A disk drive hangs in a storage drawer by a rail on each side, and the rails also carry its handle. This is the right-hand one. Datum: the drive's front side hole; x toward the plug, y up, z = 0 on the drive's side; sizes in mm.

- Drive: 6-32 holes at x 0 and 101.6, for flat-head screws, 6 across at 100°.
- Drawer channel: takes round guides, 4 across, at x −6.85 and 79.5, y 0, reaching z 2.5.
- Handle: 1.2 plate on a rivet with a 2.2 shank at x 45.7, y 0. It runs 0.5 off the rail, with a 6 mm spring washer between.
- Shut, the handle's notch needs a 4.4 round stop at x 38.3, y −2.3. A lug, 6.2 to 9.2 ahead of the pivot and above y 5, then dips 0.41 into the rail's outer face.
- Upright, the lug rests on the rail's top edge at y 6.2, 6.9 behind the pivot, with up to 217 N.
- 200,000 a year.

Everything here can come from one strip, so a progressive die makes the rail from stainless 304, 1.2 mm thick. The strip is 127.7 × 12.4 mm. Its half width of 6.2 mm stops the upright handle; a hard pull may dent that edge.

The two guides are collars drawn from the strip: 4.0 mm outside, 2.8 mm bore and 1.3 mm high, with flared roots. This saves two loose pins and their joints. The stop for the shut handle is a third collar, 4.4 mm across. At 1.4 mm high it crosses the 0.5 mm gap and catches 0.9 mm of the handle's plate.

A notch in the top edge, down to y = 4, clears the lug by about 1 mm.

The screw seats are 0.88 mm deep, so the heads lie flush. The rivet hole is countersunk from behind, and its tail ends level with the face that lies on the drive. A second pair of screw seats lies 13.7 mm farther forward.

CAD program (CadQuery, mm):

```python
"""Right rail. x = 0 is the middle of the drive's length, 56.7 behind the front side hole; names with _Y hold places along x."""

import cadquery as cq

LENGTH = 146.8
END = LENGTH / 2
MOUNT_Y = (END - 28.5 - 101.6, END - 28.5)
RAIL_T, RAIL_W, SECOND_SEAT = 1.2, 12.4, 13.7
RAIL_HOLES = [y - shift for y in MOUNT_Y for shift in (0, SECOND_SEAT)]
RAIL_SEAT = (6, 3.9, 100)
STUD_Y, STUD_BORE, STUD_H, STUD_ROOT = (MOUNT_Y[0] - SECOND_SEAT / 2, 22.8), 2.8, 1.3, 0.45  # guide studs, drawn from the rail; they run in the drawer's channels
HINGE_Y = -11
COLLAR_AT, COLLAR_BORE, COLLAR_H = (7.4, -2.3), 3.2, 1.4  # stop of the shut handle: forward of the pivot, above the pivot
RAIL_NOTCH = [(2, RAIL_W / 2), (4.2, 4), (9.8, 4), (12, RAIL_W / 2)]  # takes the lug of the shut handle; measured like the collar
NOTCH_R = 1
SHANK_D = 2.2
RIVET_SEAT = (3.5, SHANK_D + 0.1, 90)

half = RAIL_W / 2
front, rear = min(RAIL_HOLES) - half, max(RAIL_HOLES) + half
corners = [(front, -half), (rear, -half), (rear, half), *[(HINGE_Y - u, v) for u, v in RAIL_NOTCH], (front, half)]

rail = (
    cq.Workplane("XY")
    .polyline(corners)
    .close()
    .extrude(RAIL_T)
    .edges("|Z and (not (<X or >X))")
    .fillet(NOTCH_R)
    .edges("|Z and (<X or >X)")
    .fillet(half - 0.05)
)

# The two guide studs and the handle's stop
top = cq.Workplane("XY", origin=(0, 0, RAIL_T))
studs = [(y, 0) for y in STUD_Y]
stop = (HINGE_Y - COLLAR_AT[0], COLLAR_AT[1])
stud_r = (STUD_BORE + RAIL_T) / 2

rail = rail.union(top.pushPoints(studs).circle(stud_r).extrude(STUD_H))
rail = rail.edges("%CIRCLE").filter(
    lambda e: abs(e.radius() - stud_r) < 0.01 and abs(e.Center().z - RAIL_T) < 0.01
).fillet(STUD_ROOT)  # the studs' flared roots
rail = rail.union(top.pushPoints([stop]).circle((COLLAR_BORE + RAIL_T) / 2).extrude(COLLAR_H))

above = cq.Workplane("XY", origin=(0, 0, RAIL_T + COLLAR_H))
rail = rail.copyWorkplane(above).pushPoints(studs).hole(STUD_BORE)
rail = rail.copyWorkplane(above).pushPoints([stop]).hole(COLLAR_BORE)

# Screw seats from above, rivet seat from below
d, hole, cone = RAIL_SEAT
rail = rail.copyWorkplane(top).pushPoints([(x, 0) for x in RAIL_HOLES]).cskHole(hole, d, cone)
d, hole, cone = RIVET_SEAT
rail = rail.faces("<Z").workplane(origin=(HINGE_Y, 0, 0)).pushPoints([(0, 0)]).cskHole(hole, d, cone)

result = rail
```
